A table-top robot's foot is screwed down from above, while the table's bolts come up from below. Something must join them. Datum: the foot's axis; angles from its first pin.

1. Foot: 178 mm across. Four M6 screws at radius 75, the first at 45°, reach 9 mm below its underside. Two 8 mm pins at radius 79, at 0 and 180°, reach 8 mm below.
2. Table: four M10 bolts at radius 75, the first at 22.5°.
3. A cable ring on a 10 mm stem, tapped M5 from below, stands at radius 95.5, at 110°. Nothing may stick out under it, as the table is flat.
4. Tilt from the arm: 450 N m.
5. At most 230 mm across. Indoors, with splashes.
6. Needed: 6,000 a year.

A flat steel disc does this. It is laser-cut from 9.53 mm S235, then drilled, reamed for the pins and tapped, and painted. The thickness takes the 9 mm of M6 screw and the 8 mm of pin without either touching the table.

The cable ring sets the diameter. Its countersunk M5 screw reaches out to radius 101.1, so the plate is 204 mm across where the foot alone would need 178.

M6 and M10 threads share the 150 mm circle, 22.5° apart, which puts their centres 29 mm from each other. At 450 N m of tilt along a diagonal, the most loaded M6 screw sees 450 / (2 × 0.075) = 3.0 kN, little for a thread in steel. The pin holes are 0.02 mm under size, so the pins stay in the plate when the foot is lifted off. A 90 mm hole in the middle takes out about 0.5 kg. The top edges are broken by 0.5 mm.

CAD program (build123d, mm):

```python
"""Base plate."""

import math
from functools import cache
from build123d import *

PIN_TIGHT = -0.02
CLEAR = {2: 2.4, 2.5: 2.7, 3: 3.4, 4: 4.5, 5: 5.5, 6: 6.6, 8: 8.5}
PLATE_R, PLATE, PLATE_BORE, ANCHOR_CIRCLE, ANCHOR = 102, 9.53, 45, 75, 10
EDGE_BREAK = 0.5
FOOT_CIRCLE = 75
FOOT_PIN = 8
FOOT_PIN_CIRCLE = 79
STAND_RING_AT = (95.5, 110)
STAND_SINK = 11.2
DOWN = (Align.CENTER, Align.CENTER, Align.MAX)


def polar(radius, degrees, z=0.0):
    return (radius * math.cos(math.radians(degrees)), radius * math.sin(math.radians(degrees)), z)


def spaced(count, start=0.0):
    return [start + k * 360 / count for k in range(count)]


def section(points, plane=Plane.XZ):
    """A closed outline; on the default plane its points are (radius, z)."""
    clockwise = sum(a[0] * b[1] - b[0] * a[1] for a, b in zip(points, [*points[1:], points[0]])) < 0
    with BuildSketch(plane) as outline:
        Polygon(*(points[::-1] if clockwise else points), align=None)
    return outline.sketch


def band(inner, outer, low, high):
    return [(inner, low), (outer, low), (outer, high), (inner, high)]


def facing(at, way):
    """A place whose z points along way."""
    return Plane(origin=at, z_dir=way).location


def bolt_circle(radius, angles, z, way=1):
    return [facing(polar(radius, a, z), (0, 0, way)) for a in angles]


def drill(places, d, depth):
    """Holes that go down from each place, in the part being built."""
    with Locations(*places):
        Cylinder(d / 2, depth, align=DOWN, mode=Mode.SUBTRACT)


FOOT_BOLTS = spaced(4, 45)
FOOT_PINS = (0, 180)
ANCHORS = spaced(4, 22.5)
AT_STAND_SCREW = facing(polar(*STAND_RING_AT), (0, 0, -1))


@cache
def make_base_plate():
    with BuildPart() as plate:
        revolve(section(band(PLATE_BORE, PLATE_R, 0, PLATE)), Axis.Z)
        chamfer(plate.faces().sort_by(Axis.Z)[-1].edges(), EDGE_BREAK)
        drill(bolt_circle(FOOT_CIRCLE, FOOT_BOLTS, PLATE), 6, PLATE)
        with Locations(AT_STAND_SCREW):
            CounterSinkHole(CLEAR[5] / 2, STAND_SINK / 2, PLATE, counter_sink_angle=90)
        drill(bolt_circle(ANCHOR_CIRCLE, ANCHORS, PLATE), ANCHOR, PLATE)  # threads for the table's four M10 bolts, which come up from below
        drill(bolt_circle(FOOT_PIN_CIRCLE, FOOT_PINS, PLATE), FOOT_PIN + PIN_TIGHT, PLATE)
    return plate.part


result = make_base_plate()
```
